Two rubber lip seals close the rotating neck of a sewer camera. They need a surface to run on that the spindle itself doesn't offer.

- Spindle: 25 mm, stainless and soft. Between its front bearing and its flange 16 mm is free.
- Seals: for a 30 mm track to DIN 3760, side by side, from 3 to 15 mm in front of the bearing.
- In assembly the spindle enters the seals with the bearing end first.
- Motion: up to 32 degrees a second, endless, both ways.
- Neither gas at 0.5 bar nor water may creep along the spindle.
- Grit reaches the outer seal.
- One per camera, 100 a year.

Grit under a lip would soon groove soft steel. The track is therefore a separate ring of stainless 420, turned, hardened and ground to 30 mm. It fills the 16 mm between bearing and flange, so it can't move endwise. The seals' drag could still turn it on the spindle, so it is fixed there with retaining compound.

The bearing end starts at 27.3 mm and widens at 20 degrees. This cone opens the lips as the spindle goes in, where a square edge could cut them. It is 1.35 / tan 20° = 3.7 mm long, so it ends just inside the inner seal's body and ahead of its lip.

The bore is 25.04 mm, which slides over the spindle. That gap would leak, so a groove 2 mm wide in the middle of the bore holds an O-ring. It leaves (30 − 27.3) / 2 = 1.35 mm of wall under the track.

The part in CadQuery (millimetres):

```python
"""Neck sleeve. Lies between the spindle's flange and the front bearing."""

from math import radians, tan
import cadquery as cq

LEAD = 0.5  # lead-in chamfer of seats and shaft ends
EDGE = 0.3  # broken edge
SLIP = 0.04  # added to the bore, so that it slides over the spindle
RING_GROOVE = 2
RING_DEPTH = 1.15
B6805 = (25, 37, 7)
LIP_CONE, LIP_START = 20, {25: 22.5, 30: 27.3}  # DIN 3760: the cone that opens a seal's lip, and its small end for each track
NECK_L = 42
SPINDLE_FLANGE_T = 4
NECK_SEAL, NECK_BEARING_Z = (30, 42, 6), 16  # pressure-type lip seal, seat and track to DIN 3760
NECK_SLEEVE_Z = NECK_BEARING_Z + B6805[2]
NECK_SLEEVE_L, NECK_SLEEVE_BORE = NECK_L + 1 - SPINDLE_FLANGE_T - NECK_SLEEVE_Z, B6805[0] + SLIP

bore = NECK_SLEEVE_BORE
d = NECK_SEAL[0]
length = NECK_SLEEVE_L

cone, groove = (d - LIP_START[d]) / 2 / tan(radians(LIP_CONE)), round(bore) + 2 * RING_DEPTH
low, high = (length - RING_GROOVE) / 2, (length + RING_GROOVE) / 2

sleeve = (
    cq.Workplane("XZ")
    .polyline([
        (bore / 2, EDGE),
        (bore / 2 + EDGE, 0),
        (LIP_START[d] / 2, 0),
        (d / 2, cone),
        (d / 2, length - EDGE),
        (d / 2 - EDGE, length),
        (bore / 2 + LEAD, length),
        (bore / 2, length - LEAD),
        (bore / 2, high),
        (groove / 2, high),
        (groove / 2, low),
        (bore / 2, low),
    ])
    .close()
    .revolve(360, (0, 0, 0), (0, 1, 0))
)

result = sleeve
```
